The solar panel of a toy robot lies in a tray on top of its head.

Datum: the tray's underside, above the head's hinge; x forward, z up, in mm.

- Panel: 40 x 32 x 3.5, centred at x = -1.2, on an adhesive pad 26 x 26 x 1.
- Terminals: two springs under the panel, 3.4 thick and 7 long, at x = -17.5 and 4.5 each side of the middle. They must stay reachable from below.
- Head frame: two round sockets, 4.55 wide, at x = 10.2 and 17. Hooks can catch 4.7 deep.
- Neck: its stops press on the underside within 4 of x = 0 and 5 of the middle.
- Eyes: two 6.4 openings, 9.5 each side of the middle and 1.6 below the underside, start at x = 21.3. Something in the tray's colour should show in them.
- Loads: panel 6 g; up to 12 N a peg when pressed on.
- Volume: 100,000 a year, used in full sun up to 60 °C.

The panel must catch light from low angles, so the rim can't shade it. The floor is 1.3 mm thick and the rim 3 mm high. On its pad the panel starts at 2.3 mm, so the rim holds its lowest 0.7 mm and the other 2.8 mm stand clear. The pocket is 0.4 mm larger than the panel each way, and the tray comes to 44.6 x 37 mm.

Two 4.4 mm holes let the springs through, and 4.7 mm of each hangs below for the leads. The underside round the hinge stays flat for the neck's stops.

Two slit pegs with 0.3 mm hooks click into the frame. Windows in the floor, hidden under the panel, let the mould form the hooks' backs.

For the eyes, two tabs 6.6 mm wide hang 4.9 mm down with their front at x = 21. They give coloured pupils without another piece.

Moulded ABS keeps its shape at 60 °C and gives the tongues their spring.

The model, in CadQuery:

```python
"""Tray."""

from math import radians, tan
import cadquery as cq


def lean(height, angle=1):
    """What a drafted wall loses over its height."""
    return height * tan(radians(angle))


DRAFT, RIB_DRAFT = 1, 0.8
PEG, PEG_LENGTH, FIT = 4.5, 6, 0.05  # a fixed peg is round and slides into its socket
SOCKET = PEG + FIT
SLIT = (-0.1, 0.9)  # from and to, off the peg's axis
CATCH = 1.3
HOOK = 0.3
HOOK_LAND = 0.1
HOOK_WIDTH = 1.4
HOOK_TIP = 4.2
HOOK_WINDOW = (1.6, 2.15, 3.7)  # over a hook that is moulded on end: its width, and from and to off the peg's axis
BORE_LENGTH = PEG_LENGTH - CATCH
LEAD_IN = 0.3
TRAY, TRAY_AT, TRAY_UNDER, TRAY_FLOOR = (44.6, 37, 3), -1.2, 3.9, 1.3
TRAY_PEGS = (10.2, 17)
PUPIL_FACE, PUPIL, PUPIL_THICK = 21, 6.6, 1.3
PANEL = (40, 32, 3.5)
PANEL_ROOM = 0.4
TERMINAL_AT = -17.5
TERMINAL_PITCH = 9
TERMINAL_HOLE = 4.4
EYE_PITCH = 19
EYE_LEVEL = 2.3


def drafted_block(origin, length, width, height, angle):
    """A block on a rectangle centred at the origin; it narrows towards its far end, or widens if the angle is negative."""
    loss = 2 * lean(abs(height), angle)
    return (
        cq.Workplane("XY", origin=origin)
        .rect(length, width)
        .workplane(offset=height)
        .rect(length - loss, width - loss)
        .loft(ruled=True)
    )


def hook_ring(bore):
    """The profile of a hook, all round a peg that hangs from z = 0; its back meets the socket's end at that depth."""
    radius = SOCKET / 2
    return (
        cq.Workplane("XZ", origin=(0, 0, -bore))
        .polyline([
            (0, HOOK),
            (0, -CATCH),
            (HOOK_TIP / 2, -CATCH),
            (radius + HOOK, -HOOK - HOOK_LAND),
            (radius + HOOK, -HOOK),
            (radius - HOOK, HOOK),
        ])
        .close()
        .revolve(360, (0, 0), (0, 1))
    )


def hook(bore):
    """The hook on the +y side of that peg."""
    side = cq.Workplane("XY", origin=(0, 0, -2 * PEG_LENGTH)).box(
        HOOK_WIDTH, PEG, 2 * PEG_LENGTH, centered=(True, False, False)
    )
    return hook_ring(bore).intersect(side)


def hook_window(height, bore=BORE_LENGTH):
    """The cutter for the window through which the mould forms the hook's back, up to that height: it leaves no undercut."""
    width, inner, outer = HOOK_WINDOW
    return drafted_block(
        (0, (inner + outer) / 2, -bore - HOOK), width, outer - inner, bore + HOOK + height, -RIB_DRAFT
    ).cut(hook_ring(bore))


def plain_peg(bore):
    """A drafted peg with a tapered tip; it hangs from z = 0."""
    return (
        cq.Workplane("XZ")
        .polyline([
            (0, 0),
            (PEG / 2 + lean(bore, RIB_DRAFT), 0),
            (PEG / 2, -bore),
            (PEG / 2 - LEAD_IN, -bore - CATCH),
            (0, -bore - CATCH),
        ])
        .close()
        .revolve(360, (0, 0), (0, 1))
    )


def kit_peg(bore=BORE_LENGTH):
    """The kit's fixed peg, hanging from z = 0: one half is rigid, and the tongue on its +y side carries the hook."""
    length, (near, far) = bore + CATCH, SLIT
    spread = lean(length, RIB_DRAFT)
    slit = (
        cq.Workplane("YZ", origin=(-PEG, 0, 0))
        .polyline([(near, 0), (near - spread, -length), (far + spread, -length), (far, 0)])
        .close()
        .extrude(2 * PEG)
        .faces(">Z")
        .edges("|X")
        .fillet((far - near) / 3)
    )
    return plain_peg(bore).union(hook(bore)).cut(slit)


TERMINALS = [(TERMINAL_AT, side * TERMINAL_PITCH / 2) for side in (-1, 1)]


def make_tray():
    """z = 0 is the underside, and x = 0 the hinge."""
    outline = cq.Sketch().rect(*TRAY[:2]).vertices().fillet(LEAD_IN)
    tray = (
        cq.Workplane("XY", origin=(TRAY_AT, 0, 0))
        .placeSketch(outline)
        .extrude(TRAY[2], taper=DRAFT)
    )
    tray = tray.cut(
        drafted_block(
            (TRAY_AT, 0, TRAY_FLOOR),
            PANEL[0] + PANEL_ROOM,
            PANEL[1] + PANEL_ROOM,
            TRAY[2] - TRAY_FLOOR,
            -DRAFT,
        )
    )
    tray = tray.cut(
        cq.Workplane("XY").pushPoints(TERMINALS).circle(TERMINAL_HOLE / 2).extrude(TRAY[2])
    )

    peg, window = kit_peg(), hook_window(TRAY_FLOOR)
    for k, x in enumerate(TRAY_PEGS):
        tray = tray.union(peg.rotate((0, 0, 0), (0, 0, 1), 180 * k).translate((x, 0, 0)))
        tray = tray.cut(window.rotate((0, 0, 0), (0, 0, 1), 180 * k).translate((x, 0, 0)))

    # Two tabs that show through the eyes
    drop = TRAY_UNDER - EYE_LEVEL
    tab = (
        drafted_block((-PUPIL_THICK / 2, 0, 0), PUPIL_THICK, PUPIL, -drop - PUPIL / 2, DRAFT)
        .faces("<Z")
        .edges("<Y or >Y")
        .fillet(PUPIL / 2 - LEAD_IN)
    )
    for y in (-EYE_PITCH / 2, EYE_PITCH / 2):
        tray = tray.union(tab.translate((PUPIL_FACE, y, 0)))
    return tray


result = make_tray()
```
